Two push buttons on the truck's right flank, call and reset, should read as one group against the orange and black body. We would like a dark backing behind them, 300 a year.

The buttons sit one above the other, 50 mm apart, in 22.3 mm holes in a 2 mm side cover. The upper head is 38 mm across, the lower one 30 mm. Behind each head the button has 13 mm of thread, and its nut takes 5 mm of that inside the cover. Vents, an opening and the cover's edge come close, so keep everything within 27 mm of the straight line that joins the two hole centres. People brush past this side, and gloved hands press here.

The buttons already clamp the cover between head and nut, so they can hold the backing as well. It needs no screws or glue and cannot turn, because two buttons pass through it.

With 2 mm of backing, 2 mm of cover and a 5 mm nut, 9 mm of the 13 mm thread is used. I therefore take 2 mm DC01, cut by laser and tumbled so that no sharp edge meets a passing hand, then powder coated near black.

The outline is a 22 mm radius round each hole, joined by straight sides: 44 mm wide and 94 mm long. It shows a 3 mm border round the larger head and 7 mm round the smaller, and stays 5 mm inside the space allowed. Both holes are 22.3 mm, the same as the cover's, so the buttons line everything up.

The model, in OpenSCAD:

```openscad
// Button plate. The right side's two buttons clamp it.
//
// x runs along the truck and y upward, both from the truck's origin, which lies far off the plate:
// the holes are at (-155, 483) and (-155, 433). z is the thickness.

$fn = 96;

BUTTON_HOLE = 22.3;
SKIN = 2;
SIDE_BUTTON_X = -155;
SIDE_BUTTON_Z = [483, 433];
BUTTON_PLATE_R = 22;

centres = [for (z = SIDE_BUTTON_Z) [SIDE_BUTTON_X, z]];

// Circles of diameter d at the given centres.
module discs(d, centres) {
    for (at = centres)
        translate(at)
            circle(d = d);
}

linear_extrude(SKIN)
    difference() {
        hull()
            discs(2 * BUTTON_PLATE_R, centres);
        discs(BUTTON_HOLE, centres);
    }
```
